On each wheel module of a heavy carrier, this piece passes the push of a lifting cylinder down to a rocking axle and ties two upright guide rods together. From its middle, the cylinder's coupling lands on top with four M10 screws at (±48, ±52) mm, and the rods stand at ±135 mm along its length, each with a 124 mm flange, a 45 mm pilot 7 mm long and eight M12 screws on 100 mm; below, two 50 mm thick lugs, centred at ±99 mm, are welded on and hold its underside 105 mm above the rocking pin's axis. The cylinder pushes with 157 kN at most, and the piece must also stop the axle at 4° of rocking, where the axle's flat plates, 100 mm above the pin when level, come up beyond the lugs; 80 a year.

The saddle is a plain block of S355, 400 × 136 × 48 mm, plasma-cut from plate. Taken as a point load between the lugs, 157 kN gives 78.5 kN × 99 mm = 7.8 kN m. On a section modulus of 136 × 48² / 6 = 52,200 mm³ that is about 149 MPa.

The length covers the rod flanges, which end at 197 mm from the middle. The width sets the rocking stop: at 4° the axle's plates stand 100 / cos 4° + 68 × tan 4° = 105 mm above the pin at the saddle's edge, which is just where its underside lies.

Welding the lugs would pull finished seats out of true. So the top is faced, and the 45 mm pilots (8 deep) and all threads are cut afterwards in one set-up, which keeps the rods parallel. The threads are 23 mm deep and blind.

CAD program (FreeCAD, mm):

```python
"""Saddle."""

import math
import FreeCAD as App
import Part
from FreeCAD import Vector

LEAD_IN = 1
SADDLE_L = 400
SADDLE_W = 136
SADDLE_T = 48
SADDLE_THREAD = 23
ROD_X = 135
ROD_PILOT = 45
ROD_PILOT_H = 8
ROD_PCD = 100
ROD_BOLTS = 8
PITCH = {3: 0.5, 4: 0.7, 5: 0.8, 6: 1, 8: 1.25, 10: 1.5, 12: 1.75, 16: 2, 20: 2.5}


def polar(r, angle):
    return r * math.cos(math.radians(angle)), r * math.sin(math.radians(angle))


def circle(d, count, start=0.0):
    return [polar(d / 2, start + 360 * k / count) for k in range(count)]


def corners(dx, dy):
    return [(x, y) for x in (-dx, dx) for y in (-dy, dy)]


def oblong(w, h, r, z0, z1):
    box = Part.makeBox(w, h, z1 - z0, Vector(-w / 2, -h / 2, z0))
    upright = [e for e in box.Edges if e.BoundBox.ZLength > (z1 - z0) / 2]
    return box.makeFillet(r, upright)


def hole(body, d, z0, z1, at):
    return body.cut([Part.makeCylinder(d / 2, abs(z1 - z0), Vector(x, y, min(z0, z1))) for x, y in at])


def seat(body, d, mouth, end, at):
    """A bore with a lead-in at its mouth."""
    body = hole(body, d, mouth - LEAD_IN, end, at)
    return body.cut([
        Part.makeCone(d / 2, d / 2 + LEAD_IN, LEAD_IN, Vector(x, y, mouth - LEAD_IN))
        for x, y in at
    ])


def tapped(body, m, mouth, end, at):
    """A blind thread, drilled three pitches deeper."""
    body = hole(body, m, mouth, end, at)
    return hole(body, round(m - PITCH[m], 1), end, end - 3 * PITCH[m], at)


RODS = [(-ROD_X, 0), (ROD_X, 0)]
ROD_HOLES, COUPLING_SCREWS = circle(ROD_PCD, ROD_BOLTS, 180 / ROD_BOLTS), corners(48, 52)
ROD_SCREWS = [(rod + x, y) for rod, _ in RODS for x, y in ROD_HOLES]

part = oblong(SADDLE_L, SADDLE_W, 10, 0, SADDLE_T)
part = seat(part, ROD_PILOT, SADDLE_T, SADDLE_T - ROD_PILOT_H, RODS)
part = tapped(part, 12, SADDLE_T, SADDLE_T - SADDLE_THREAD, ROD_SCREWS)
part = tapped(part, 10, SADDLE_T, SADDLE_T - SADDLE_THREAD, COUPLING_SCREWS)

result = part
Part.show(result)
```
